A circuit breaker's control circuit takes its neutral through a thin curved pin, which starts at a flat copper conductor and comes up through a plastic foot. 20,000 pins are needed a year.

Positions are from the mouth of a hole in the conductor's right-hand edge.
- Hole: 1.6 mm across, 2.75 mm deep, running left. The two are joined before the foot is near.
- Foot: conductor and pin are then laid into it from above. Its groove, 2 mm wide, runs forward 2.5 mm to the right of the edge, and turns up 26.5 mm in front.
- Exit: 6.4 mm up and 25.7 mm in front, leaning back 30 degrees from upright.
- Breaker socket: takes a pin 1.5 mm round, about 9 mm exposed, curving further back at 18 mm radius.
- Current: under 1 A at 230 V.
- Surroundings: dry cabinet, -25 to 55 °C.

One piece of 1.5 mm brass wire, C260, does the whole job. It solders well and bends cold, and 1 A through 1.77 mm² is only 0.6 A/mm², so the section is set by the breaker's socket and not by the current.

The wire starts with 3 mm of straight. Of this, 2.75 mm fills the hole, with 0.05 mm all round for solder. The groove's line is only 2.5 mm from the conductor's edge, so the first bend has a centreline radius of 2.25 mm and begins 0.25 mm outside the hole. The two other tight bends use the same radius, so one bending tool makes all three.

A 22 mm straight run lies in the groove. The groove's walls take sideways pushes on the tip, which would otherwise lever on the solder joint.

The wire then turns up, leans back 30 degrees and ends in an arc of 18 mm radius through 30 degrees. The arc is 18 x 0.524 = 9.4 mm long, which gives about 9 mm exposed. Tumbling takes the burrs off the cut ends.

The part in build123d (millimetres):

```python
"""Neutral pin. x runs to the right, y to the back and z up; the mouth of the conductor's hole is at (20.5, -12.5, 6.03)."""

from math import cos, radians, sin, tan
from build123d import *

STRIP_T = 2.66
LEG_Z = 4.7
PIN_D, PIN_X, PIN_LEAN, PIN_BOW_R, PIN_BOW = 1.5, 23, 30, 18, 30
PIN_Y, PIN_LAP, PIN_RUN, PIN_RISE, PIN_R = -12.5, 3, 22, 2.2, 2.25
PIN_NECK = 1
PIN_START = (PIN_X - PIN_R - PIN_LAP, PIN_Y, LEG_Z + STRIP_T / 2)

x, y, z = PIN_START
lean = Vector(0, sin(radians(PIN_LEAN)), cos(radians(PIN_LEAN)))
setback, front = PIN_R * tan(radians(PIN_LEAN / 2)), y - PIN_RUN - 2 * PIN_R
knee = Vector(PIN_X, front, z + PIN_R + PIN_RISE + setback)
root = knee + lean * (setback + PIN_NECK)
chord = lean.rotate(Axis.X, -PIN_BOW / 2) * 2 * PIN_BOW_R * sin(radians(PIN_BOW / 2))
with BuildPart() as pin:
    with BuildLine():
        FilletPolyline(PIN_START, (PIN_X, y, z), (PIN_X, front, z), knee, root, radius=PIN_R)
        TangentArc(root, root + chord, tangent=lean)
    with BuildSketch(Plane(PIN_START, z_dir=(1, 0, 0))):
        Circle(PIN_D / 2)
    sweep()

result = pin.part
```
